This door closes the battery bay under a toy hexacopter and carries the pack. Datum: craft centre, z = 0 on the belly, z up, tail toward +y.

1. Bay: 32 mm wide, from y = -37.5 to 37, in a 0.8 mm skin.
2. The bay's front wall has gaps 6.6 mm wide at x = ±8, just above the skin, reaching to y = -39.7. Slots in the skin at x = ±8 are 4.6 mm wide, from y = 41.8 to 45.7.
3. The pack is 55 x 30 x 13 mm and lies from y = -33 to 22, its underside at z = 1.4 on a springy foam pad.
4. A threaded M2 insert sits at (0, 40.2), z = 0 to 3. The screw is M2 x 8 with thread on its last 3.4 mm and a 1.5 mm waist above. It must stay with the door when undone.
5. Skid legs begin at x = ±20.
6. Pack and a 20 g camera weigh 58 g. Hard landings multiply that by five.
7. It opens only with a tool. 50,000 a year.

The foam pushes on the door for as long as it is shut, so I choose ABS, which creeps less than PP. The plate is 1 mm thick and laps the bay by 1.5 mm at each side. Two rails below, 3 mm high, keep it flat.

The screw shouldn't carry the pack. Two tabs in front and two hooks behind reach over the skin with 0.25 mm to spare and can take the 2.8 N of a hard landing. The door is lifted in and slid 2.5 mm forward. The screw then locks the slide. Done up, it also draws the tail against the belly and keeps the hooks 0.25 mm off the skin, so it does bear the rear share of a hard landing, about 1.3 N. An M2 insert holds many times that, and the hooks catch the door if the screw slackens.

The screw passes a boss 5 mm high with a 2.4 mm bore and a 1.7 mm keeper hole at its foot. The thread forms its way through that hole once. After that the waist turns freely there, and the undone thread hangs inside the bore.

Openings in the plate under the hooks let the mould form them without a side core. Low ribs guide the door into the bay with 0.4 mm of play at each side. The hooks, with 0.3 mm at each side in their slots, centre it more closely.

The part in CadQuery (millimetres):

```python
"""Battery door. Here z = 0 lies 16 above the belly; x and y are the brief's."""

import cadquery as cq

DRAFT = 1
RIB_DRAFT = 0.7
LEAD_IN = 0.3
WALL = 0.8  # the belly's skin, over which the tabs and hooks reach
BELLY = -16
PACK_L = 55
BAY_W = 32
BAY_FRONT = -37.5
BAY_REAR = 37
DOOR_T, DOOR_LAP, DOOR_SCREW_Y, DOOR_RAIL_H, DOOR_TAIL_W, DOOR_END = 1, 1.5, 40.2, 3, 24, 46
DOOR_BOSS_D, DOOR_BOSS_H, DOOR_BOSS_BORE, KEEPER_HOLE = 4.8, 5, 2.4, 1.7  # undone, the screw's thread hangs in the bore, over the keeper hole
TAB_X, TAB_W, TAB_L, TAB_Z = 8, 6, 2.5, WALL + 0.25
HOOK_Y, HOOK_W, HOOK_L = 42, 4, 2  # with the tabs, two hooks can carry the door and the pack if the screw slackens
PAD_FITTED = 1.4


def level(z, y=0):
    return cq.Workplane("XY", origin=(0, y, z))


def catch(x, y, width, length):
    """A tab or hook that stands on the door at y and reaches forward by length."""
    under = BELLY + TAB_Z
    top = under + DOOR_T
    tip = y - length
    return (
        cq.Workplane("YZ", origin=(x, 0, 0))
        .polyline(
            [
                (y, BELLY),
                (y + DOOR_T, BELLY),
                (y + DOOR_T, top),
                (tip, top),
                (tip, under + LEAD_IN),
                (tip + LEAD_IN, under),
                (y, under),
            ]
        )
        .close()
        .extrude(width / 2, both=True)
    )


front, rear = BAY_FRONT + 0.5, BAY_REAR + DOOR_LAP
middle = (front + rear) / 2
sides = [(-BAY_W / 2 + DOOR_T, 0), (BAY_W / 2 - DOOR_T, 0)]

plate = level(BELLY, middle).rect(BAY_W + 2 * DOOR_LAP, rear - front).extrude(-DOOR_T).edges("|Z").fillet(2)
tail = level(BELLY, BAY_REAR).rect(DOOR_TAIL_W, 2 * (DOOR_END - BAY_REAR)).extrude(-DOOR_T).edges("|Z").fillet(2)
# the mould reaches the hooks through these
slots = (
    level(BELLY, HOOK_Y - HOOK_L / 2)
    .pushPoints([(-TAB_X, 0), (TAB_X, 0)])
    .rect(HOOK_W, HOOK_L)
    .extrude(-DOOR_T)
)
door = plate.union(tail).cut(slots)

screw = level(BELLY, DOOR_SCREW_Y)
door = (
    door.union(screw.circle(DOOR_BOSS_D / 2).extrude(-DOOR_BOSS_H, taper=DRAFT))
    .cut(screw.circle(DOOR_BOSS_BORE / 2).extrude(DOOR_T - DOOR_BOSS_H, taper=RIB_DRAFT))
    .cut(screw.circle(KEEPER_HOLE / 2).extrude(-DOOR_BOSS_H))
)

# ribs that guide it into the bay
ribs = level(BELLY).pushPoints(sides).rect(DOOR_T + 0.1, PACK_L - 5).extrude(PAD_FITTED - 0.2, taper=RIB_DRAFT)
# rails that keep it flat against the pad
rails = (
    level(BELLY - DOOR_T, middle)
    .pushPoints(sides)
    .rect(DOOR_T, rear - front - 2)
    .extrude(-DOOR_RAIL_H, taper=DRAFT)
)
door = door.union(ribs).union(rails)

for y, width, length in ((front, TAB_W, TAB_L), (HOOK_Y, HOOK_W, HOOK_L)):
    for x in (-TAB_X, TAB_X):
        door = door.union(catch(x, y, width, length))

result = door
```
